- Six of these locate the posts of a machine guard on a concrete floor: 360 a year.
- Each post is a square tube with 50 inside. It is lowered over the part and stands on the floor.
- Two M8 set screws in one face of the post press on the part, 30 and 130 above the floor.
- Below, an M16 stud is already bonded into the floor, and stands at most 30 out of it.
- The part must be tightened by hand tools before the post goes on, and nothing may then stick out.
- Sideways load: 500 N at the upper set screw.
- The floor is often wet with coolant.

A plain round bar does this. Ø49 leaves 0.5 all round inside the post, enough to drop a tall tube over it, and 2 mm chamfers lead it in. Being round, it needn't stop at any particular angle when it is screwed down. It is 160 high, so both set screws bear on it. The thread underneath is M16, 32 deep, and swallows the whole stud. For tightening, a cross hole of 12 takes a bar; it lies 15 below the top, clear of the upper screw, and the bar comes out afterward. The 500 N at 130 up tips it with 65 N m, which the stud resists with about 65 / 0.0225 = 2.9 kN. S235 is ample for that. It is turned, drilled and tapped, then zinc plated against the wet.

CAD program (FreeCAD, mm):

```python
"""Post spigot."""

import FreeCAD as App
import Part
from FreeCAD import Vector

POST_SPIGOT_D = 49
POST_SPIGOT_H = 160
PITCH = {3: 0.5, 4: 0.7, 5: 0.8, 6: 1, 8: 1.25, 10: 1.5, 12: 1.75, 16: 2}


def tap(m, depth):
    """Blind threads, with the core hole three pitches deeper."""
    core, floor = (m - PITCH[m]) / 2, depth + 3 * PITCH[m]
    corners = [(0, 0), (m / 2, 0), (m / 2, depth), (core, depth), (core, floor), (0, floor + 0.6 * core), (0, 0)]
    profile = Part.Face(Part.makePolygon([Vector(r, 0, z) for r, z in corners]))
    return profile.revolve(Vector(0, 0, 0), Vector(0, 0, 1), 360)


# it is screwed down on an M16 stud that is bonded into the floor
spigot = Part.makeCylinder(POST_SPIGOT_D / 2, POST_SPIGOT_H)
spigot = spigot.makeChamfer(2, [e for e in spigot.Edges if isinstance(e.Curve, Part.Circle)])
spigot = spigot.cut(tap(16, 32))

# for the bar that tightens it
bar_hole = Part.makeCylinder(12 / 2, 2 * POST_SPIGOT_D, Vector(-POST_SPIGOT_D, 0, POST_SPIGOT_H - 15), Vector(1, 0, 0))
spigot = spigot.cut(bar_hole)

result = spigot
Part.show(result)
```
